A drone's lift motor stands on a thin-walled cup that holds its speed controller. This part closes the cup and carries the motor.

Datum: the motor's seat, on its axis.

- Motor: 68 mm across, four M3 threads 5 deep on a 25 circle, at 0, 90, 180 and 270 degrees. Its shaft end needs a space 12 across.
- Cup: 68 outside, 65.6 inside; its rim lies 1 below the datum. Four 2.8 holes pierce its wall 4.3 below the datum, at 25, 155, 205 and 335 degrees.
- Three leads, each 4.6 across, rise at 0 degrees, 22 from the axis. At each of the other seven steps of 45 degrees on that radius the motor has a 12 mm air hole, through which the controller's warm air leaves.
- Thrust 48 N upward, torque up to 1.0 N m.
- Two per aircraft, 200 a year.

Everything here is round and must run true to the cup, so I turn it from 6061 bar, drill it and anodise it black. Metal also carries heat away from the motor.

A spigot of 65.5 mm enters the cup's 65.6 bore and centres the motor. A 1 mm rim rests on the cup's edge. The cup's wall is too thin for threads, so the spigot continues as a skirt, 7 mm deep and 3.75 thick, tapped M2.5 at the four holes. Each screw takes 12 N of thrust.

The floor is 3 mm thick. With an M3 x 8 screw that leaves exactly the motor's 5 mm of thread.

Eight 12 mm holes match the motor's seven air holes and the leads; bundled, the three leads are about 10 mm across. The webs between the holes add up to 38.7 mm. Thrust bends them with 48 x 9.5 = 456 N mm on a modulus of 58 mm³, or 8 MPa.

The part in build123d (millimetres):

```python
"""Motor plate."""

import math
from build123d import *

M3_CLEAR = 3.4
LIFT_D = 68
LIFT_BOLTS = [(12.5, 0), (0, 12.5), (-12.5, 0), (0, -12.5)]  # four M3 on a 25 circle
PEDESTAL_WALL = 1.2
PEDESTAL_LEAD = 0.4
PEDESTAL_VENT_R, PEDESTAL_VENT_D, SHAFT_END_D = 22, 12, 12
PLATE_T, PLATE_RIM, PLATE_H, PLATE_BORE, PLATE_PLAY, PLATE_SCREW_Z, PLATE_SCREWS = 3, 1, 7, 58, 0.1, -4.3, (25, 155, 205, 335)


def rod(d, start, way, length):
    return Solid.make_cylinder(d / 2, length, Plane(start, z_dir=way))


def bore(place, d, z0, z1):
    return place * rod(d, (0, 0, z0), (0, 0, 1), z1 - z0)


def polar(r, degrees):
    return r * math.cos(math.radians(degrees)), r * math.sin(math.radians(degrees))


def pedestal_vents():
    return [polar(PEDESTAL_VENT_R, a) for a in range(0, 360, 45)]


def plate_screws():
    """Places on the pedestal's wall, from the motor's seat, with z pointing out."""
    return [Plane((*polar(LIFT_D / 2, a), PLATE_SCREW_Z), z_dir=(*polar(1, a), 0)).location for a in PLATE_SCREWS]


r, spigot = LIFT_D / 2, LIFT_D / 2 - PEDESTAL_WALL - PLATE_PLAY / 2
with BuildPart() as plate:
    with BuildSketch(Plane.XZ):
        Polygon((SHAFT_END_D / 2, 0), (SHAFT_END_D / 2, -PLATE_T), (PLATE_BORE / 2, -PLATE_T), (PLATE_BORE / 2, -PLATE_H), (spigot - PEDESTAL_LEAD, -PLATE_H),
                (spigot, PEDESTAL_LEAD - PLATE_H), (spigot, -PLATE_RIM), (r, -PLATE_RIM), (r, 0), align=None)
    revolve(axis=Axis.Z)
    with BuildSketch():
        with Locations(*LIFT_BOLTS):
            Circle(M3_CLEAR / 2)
        with Locations(*pedestal_vents()):
            Circle(PEDESTAL_VENT_D / 2)
    extrude(amount=-PLATE_T, mode=Mode.SUBTRACT)
    add([bore(place, 2.5, -7, 0) for place in plate_screws()], mode=Mode.SUBTRACT)  # four M2.5

result = plate.part
```
